A boat's hatch lid is a formed ASA sheet only 2.2 thick and would bow between its latches. A frame of ribs is bonded under it; this is the front cross rib.
- Datum: the lid's flat underside, on the centre line.
- Two fore-and-aft ribs, 2 thick, cross at 33 to each side. There each keeps only its top 12.
- Two side ribs, 2 thick and 14 high at their ends, butt on its aft face at 112 to each side.
- Latches pull the lid down 31 behind the rib at 139 to each side, and 44 ahead of it in the middle.
- The foam seal round the lid pushes up with 0.1 to 0.2 N per mm.
- The hatchway below is 268 wide here.
- 150 a year.

Depth is what stiffens the lid. A rib 2 mm thick and 28 mm deep has 2 × 28³ / 12 = 3,660 mm⁴, some 40 times as much as a 100 mm wide strip of the lid itself. The same ASA as the lid bonds well to it and moves with it in the heat. As a flat piece it is simply laser-cut.

It is 258 mm long, which leaves 5 mm to the hatchway on each side. Toward both ends it tapers over 40 mm to a depth of 6 mm, as the bending fades there and the lid has to drop into place. At 112 mm it is still about 15 mm deep, enough for the side ribs to butt on.

For the crossing ribs it has two slots in its bonded edge, 12 mm deep and 2.2 mm wide, with 0.1 mm a side for glue. The 16 mm left below runs on unbroken.

The model, in CadQuery:

```python
"""Fore rib."""

import cadquery as cq

BOND = 0.1
RIB_THICK, RIB_DEPTH, RIB_END, RIB_TAPER, RIB_HALVING = 2, 28, 6, 40, 12  # the ribs under the hatch carry the latches' pull to its corners
FORE_RIB = (812, 129)
LONG_RIB_Y = 33

start = -FORE_RIB[1]
end = FORE_RIB[1]
slots = (-LONG_RIB_Y, LONG_RIB_Y)

rib = (
    cq.Workplane("XY")
    .polyline([(start, 0), (start, -RIB_END), (start + RIB_TAPER, -RIB_DEPTH), (end - RIB_TAPER, -RIB_DEPTH), (end, -RIB_END), (end, 0)])
    .close()
    .extrude(RIB_THICK)
)
rib = rib.edges("|Z").edges(">>Y[1]").fillet(2)
rib = rib.edges("|Z").edges("<Y").fillet(20)

halvings = (
    cq.Workplane("XY")
    .pushPoints([(x, RIB_DEPTH / 2 - RIB_HALVING) for x in slots])
    .rect(RIB_THICK + 2 * BOND, RIB_DEPTH)
    .extrude(RIB_THICK)
)

result = rib.cut(halvings)
```
